Design the drive wheel of a 12 kg robotic mower; we need 10,000 a year. It must grip wet grass forwards and backwards.

Measure from the shaft's shoulder, outboard positive. The steel shaft is 12 mm with two flats 10 mm apart, and ends at 21.5. An M5 screw with a 15 mm washer clamps the wheel against the shoulder. The axle stands 105 mm above the ground. The gearbox's snout, 34 mm across, ends at -1.5, and the hull's side reaches to -17. The cutting deck passes 110 mm from the axis.

A cover closes the outer side. Its edge lies at 34, and its three bosses, 8 mm across, stand at 12.1 on a radius of 62. They take 3.9 mm screws from inboard. The cover's cap rests on a ring of about 30 to 33 mm at 34.

Torque is 4.2 N m rated and 9 peak. One wheel may carry the whole mower.

Peak torque sets the material. On flats 6.6 mm wide and 21.5 long, 9 N m presses with up to about 57 MPa at their edges. Glass-filled PA6 bears that without a metal hub, so the wheel is one moulding.

The hub is 22 mm long, half a millimetre more than the shaft, so the washer clamps the wheel and not the shaft's end. A 3.2 mm web in the middle joins hub and rim, with six ribs of 2.2 mm on each side. It leaves the inner side open for the snout and gives the cover's bosses their seat.

Grip comes from two rows of twelve lugs, staggered by half a pitch, on a rim of 86 mm radius. They reach 105 mm. The lugs are hollow and open sideways, with walls that thin from about 3.6 mm near the wheel's middle to 2.5 mm at the open end. Each lug's inner end slopes away from the wheel's middle as a ramp, so two mould halves form all of them without slides.

A collar round the hub reaches out to 34 and carries the cap.

The model, in build123d:

```python
"""Wheel. z runs outboard from its inner face; the shaft's shoulder, from which the brief measures, is at z = 13."""

import math
from build123d import *

CLEAR = 4.5
WHEEL_R = 105
WHEEL_W = 47
RIM_R = 86
LUGS = 12
LUG = [(83, -10.9), (101.5, -10.8), (101.9, -6.4), (105.4, -5.8), (105.4, 5.8), (101.9, 6.4), (101.5, 10.8), (83, 10.9)]
LUG_RAMP, HUB_Z, SPOKE_SCREW_R, WHEEL_WEB = 11, (13, 35), 62, 3.2
SHAFT_FLATS = 10
FINGER = 180 / LUGS


def tan(degrees):
    return math.tan(math.radians(degrees))


def oblong(x0, x1, y0, y1, radius=0):
    return [(x0, y0, radius), (x1, y0, radius), (x1, y1, radius), (x0, y1, radius)]


def outline(points, z=0, grow=0):
    """A closed wire through corners (x, y) or (x, y, radius), moved outward by grow."""
    spots = [Vector(p[0], p[1], z) for p in points]
    hand = math.copysign(1, sum(a.cross(b).Z for a, b in zip(spots, spots[1:] + spots[:1])))
    corners = []
    for k, spot in enumerate(spots):
        come, go = (spot - spots[k - 1]).normalized(), (spots[(k + 1) % len(spots)] - spot).normalized()
        turn = math.atan2(come.cross(go).Z, come.dot(go))
        out = Vector(come.Y + go.Y, -come.X - go.X).normalized() * hand
        spot += out * (grow / math.cos(turn / 2))
        radius = points[k][2] if len(points[k]) > 2 else 0
        if radius:
            convex = math.copysign(1, turn * hand)
            radius = max(radius + convex * grow, 0.25)
            reach = radius * abs(math.tan(turn / 2))
            corners.append((spot - come * reach, spot - out * (convex * radius * (1 / math.cos(turn / 2) - 1)), spot + go * reach))
        else:
            corners.append((spot,))
    edges = []
    for corner, following in zip(corners, corners[1:] + corners[:1]):
        if len(corner) > 1:
            edges.append(Edge.make_three_point_arc(*corner))
        if (corner[-1] - following[0]).length > 1e-6:
            edges.append(Edge.make_line(corner[-1], following[0]))
    return Wire(edges)


def prism(points, z0, z1, draft=0, grow=0):
    """An outline drawn from z0 to z1; with draft it narrows on the way."""
    if not draft:
        return Solid.extrude(Face(outline(points, z0, grow)), (0, 0, z1 - z0))
    return stack(points, [(z0, grow), (z1, grow - abs(z1 - z0) * tan(draft))])


def stack(points, levels):
    """One outline at several levels (z, grow), with straight flanks between them."""
    return Solid.make_loft([outline(points, z, grow) for z, grow in levels], ruled=True)


def turned(points, x=0, y=0):
    """A profile (radius, z) revolved about an upright axis."""
    return Pos(x, y) * Solid.revolve(Face(Plane.XZ.location * outline(points)), 360, Axis.Z)


def peg(x, y, d, z0, z1, draft=0):
    """An upright round of diameter d at z0; with draft it narrows toward z1."""
    plane, height = Plane((x, y, z0), x_dir=(1, 0, 0), z_dir=(0, 0, z1 - z0)), abs(z1 - z0)
    return Solid.make_cone(d / 2, d / 2 - height * tan(draft), height, plane) if draft else Solid.make_cylinder(d / 2, height, plane)


def rib(a, b, thickness, z0, z1, draft=0.6):
    """A wall from a to b that is as thick as given at z0 and thins toward z1."""
    a, b = Vector(*a), Vector(*b)
    side = Vector(a.Y - b.Y, b.X - a.X).normalized() * (thickness / 2)
    return prism([(p.X, p.Y) for p in (a - side, b - side, b + side, a + side)], z0, z1, draft)


def flatted(d, flats, z0, z1, draft=0):
    """A round with two flats."""
    return peg(0, 0, d, z0, z1, draft) & prism(oblong(-d, d, -flats / 2, flats / 2), z0, z1, draft)


def lug_blank(end):
    """A lug before the ramp behind it is cut; it flares toward the wheel's middle."""
    return prism(LUG, WHEEL_W / 2, end, 2.5, grow=0.2)


middle = WHEEL_W / 2
ramp = lambda lift: turned([(RIM_R - 0.2, middle - lift - 0.6), (WHEEL_R + 1, middle - lift - LUG_RAMP), (WHEEL_R + 1, middle + lift + LUG_RAMP), (RIM_R - 0.2, middle + lift + 0.6)])
with BuildPart() as wheel:
    inner, outer = ([(r, middle + side * WHEEL_WEB / 2, WHEEL_WEB / 2) for r in radii] for side, radii in ((-1, (9.3, RIM_R - 3.6)), (1, (RIM_R - 3.6, 17.2, 14.4, 9.3))))  # the web's rounded corners
    add(turned([(0, HUB_Z[0]), (9, HUB_Z[0]), *inner, (RIM_R - 3.2, 0), (RIM_R - 0.4, 0), (RIM_R, middle), (RIM_R - 0.4, WHEEL_W), (RIM_R - 3.2, WHEEL_W), *outer[:2],
                (17.03, 41), (16.97, 46), (16.4, 47), (14.8, 47), *outer[2:], (9, HUB_Z[1]), (0, HUB_Z[1])]))
    for end, first in ((WHEEL_W, FINGER), (0, 0)):
        core = prism(LUG, end, middle, 1, grow=-3.3).cut(ramp(3.4), peg(0, 0, 2 * RIM_R + 0.6, -1, WHEEL_W + 1))
        with PolarLocations(0, LUGS, first):
            add(lug_blank(end).cut(ramp(0), core, peg(0, 0, 2 * RIM_R - 3, -1, WHEEL_W + 1)))
    with PolarLocations(0, 6, 30):
        add([rib((8, 0), (RIM_R - 2, 0), 2.2, middle, HUB_Z[0] + 1), rib((16, 0), (RIM_R - 2, 0), 2.2, middle, HUB_Z[1] + 1)])
    add(flatted(12.12, SHAFT_FLATS + 0.14, 0, WHEEL_W), mode=Mode.SUBTRACT)
    with PolarLocations(SPOKE_SCREW_R, 3):
        Hole(CLEAR / 2)

result = wheel.part
```
